In a bolted 1:25 model excavator, this part joins the two track frames and carries everything above them. Take the vertical turning axis as datum, with x along the tracks: the frames bolt on with M4 screws at x = ±30 mm, against upright faces 80 mm apart and 5 mm below the part's top face, a pedestal bolts on top at x = ±20, y = ±20, and cross members bolt below at x = ±30, y = ±20. A 7 mm socket must pass up the turning axis to a lock nut. The pedestal brings 10 N of weight and a tipping moment of up to 1.1 N m; the kit uses 4.2 mm square holes on a 10 mm grid, and 10,000 are needed a year.

Two upright faces and a flat top make a channel, so I bend it from one piece of 0.8 mm DC01. At 10,000 a year a progressive die pierces, trims, bends and parts it; then it is tumbled and painted.

The floor is 69.8 mm long and carries the full 7 by 7 grid, which covers all the given screws. The flanges are 9.9 mm deep, with seven holes 5 mm from the heel. In the middle a 12 mm round hole replaces the square one and lets the socket through. It leaves 1.9 mm of steel to the next holes.

The most stressed line is the row at y = 20, where 40.4 mm of steel remains (section modulus 4.3 mm³). The tipping moment gives 275 N mm there and the weight 100 N mm, so the stress is 375 / 4.3 = 87 MPa. That is for a sideways tilt; lengthways, one half carries more, still to be tested.

The part in CadQuery (millimetres):

```python
"""Centre plate, drawn upside down: the top face lies on z = 0 and the flanges, which hang down in use, point up. The z axis is the turning axis."""

import cadquery as cq

PITCH = 10
T = 0.8  # every steel piece
GAP = 0.2  # between neighbours on the grid
WIDTH = PITCH - GAP
EDGE = WIDTH / 2
HOLE, HOLE_R = 4.2, 0.5  # square hole for M4
CORNER_R = 2.5
BEND_R = 0.5
HOLE_AT = 5  # from a bracket's heel to its hole
CENTRE_W = 80
SOCKET_HOLE = 12  # on the turning axis, for a 7 mm socket


def channel(columns, width, height):
    """A floor on z = 0 with a flange folded up at each side."""
    length = columns * PITCH - GAP
    inside = (
        cq.Workplane("XY", origin=(0, 0, T))
        .box(length, width - 2 * T, height - T, centered=(True, True, False))
        .edges("|X and <Z")
        .fillet(BEND_R)
    )
    return (
        cq.Workplane("XY")
        .box(length, width, height, centered=(True, True, False))
        .edges("|X and <Z")
        .fillet(BEND_R + T)
        .cut(inside)
        .edges("|Y and >Z")
        .fillet(CORNER_R)
    )


floor_holes = (
    cq.Workplane("XY")
    .rarray(PITCH, PITCH, 7, 7)
    .rect(HOLE, HOLE)
    .extrude(T)
    .edges("|Z")
    .fillet(HOLE_R)
)

flange_holes = (
    cq.Workplane("XZ", origin=(0, 0, HOLE_AT))
    .rarray(PITCH, PITCH, 7, 1)
    .rect(HOLE, HOLE)
    .extrude(CENTRE_W / 2, both=True)
    .edges("|Y")
    .fillet(HOLE_R)
)

socket_hole = cq.Workplane("XY").circle(SOCKET_HOLE / 2).extrude(T)

result = (
    channel(7, CENTRE_W, HOLE_AT + EDGE)
    .cut(floor_holes)
    .cut(flange_holes)
    .cut(socket_hole)
)
```
